Between the arms of a six-armed spraying drone, the electronics bay needs closing against mist and crop debris. This wall fills one plain side. It stands upright between two flat plates held 42 mm apart by posts, and the plates are 2 mm thick.

Taking the middle of the side as datum, each plate has two slots centred 30 mm to left and right. A slot is 30.2 mm long over its round ends and 1.7 mm wide. Hinge blocks close off both ends of the side and leave 170 mm between them at the wall's inner face.

No screws can be reached here once the deck is on, and nothing may stand proud of the plates' outer faces. The wall carries no flight load. Four sides of each aircraft are plain, so we need 1,200 a year.

With the plates already held apart by posts, the wall only has to stay where it is put. Tabs in the plates' slots do that without a screw, and the deck traps them when it goes on.

I rout it from 1.5 mm phenolic laminate, which slides into the 1.7 mm slots. The body is 42 mm high to fill the gap and 169.5 mm long, which leaves about a quarter of a millimetre at each hinge block.

The tabs are 28 mm long, because only 28.5 mm of each slot is straight between its round ends. They reach 1.8 mm into the 2 mm plates and so stay below the outer faces.

A router cannot cut a sharp inside corner, and a radius left beside a tab would hold the wall off the plate. So a 2.2 mm round relief is cut into the edge on both sides of every tab.

Fitted dry, the wall would not keep mist out. Each of the eight reliefs would leave a hole 2.2 mm wide and 1.1 mm high against the plate, open to the slot's end as well, and there would be a slit at each hinge block. So I have the tabs and all four edges bedded in neutral-cure silicone sealant, which does not corrode the electronics as the acetic kind can. The lower tabs, the lower edge and both ends are bedded as the wall goes in, the upper tabs and edge as the deck goes on. Reliefs and slot ends are filled, and the surplus is wiped flush with the plates' outer faces. A deck that has to come off again must first be cut free along the wall, and is bedded afresh when it goes back.

CAD program (CadQuery, mm):

```python
"""Side wall, drawn lying flat: x runs along the side from its middle, y up from the lower plate's inner face, z through the sheet."""

import cadquery as cq

PLATE = 2
BODY_GAP = 42
WALL = 1.5
WALL_L = 169.5
TAB_L, TAB_AT, TAB_RELIEF = 28, 30, 2.2

TAB_OUT = PLATE - 0.2

# outline: along the lower edge to +x, then back along the upper edge
wall = cq.Workplane("XY").moveTo(-WALL_L / 2, 0)
for y, d in ((0, 1), (BODY_GAP, -1)):
    wall = wall.lineTo(-d * WALL_L / 2, y) if y else wall
    for at in (-TAB_AT, TAB_AT):
        start, end = d * at - d * TAB_L / 2, d * at + d * TAB_L / 2
        wall = (
            wall.lineTo(start - d * TAB_RELIEF, y)
            # filled with sealant when the wall is fitted
            .threePointArc((start - d * TAB_RELIEF / 2, y + d * TAB_RELIEF / 2), (start, y))
            .lineTo(start, y - d * TAB_OUT)
            .lineTo(end, y - d * TAB_OUT)
            .lineTo(end, y)
            .threePointArc((end + d * TAB_RELIEF / 2, y + d * TAB_RELIEF / 2), (end + d * TAB_RELIEF, y))
        )
    wall = wall.lineTo(d * WALL_L / 2, y)

result = wall.close().extrude(WALL / 2, both=True)
```
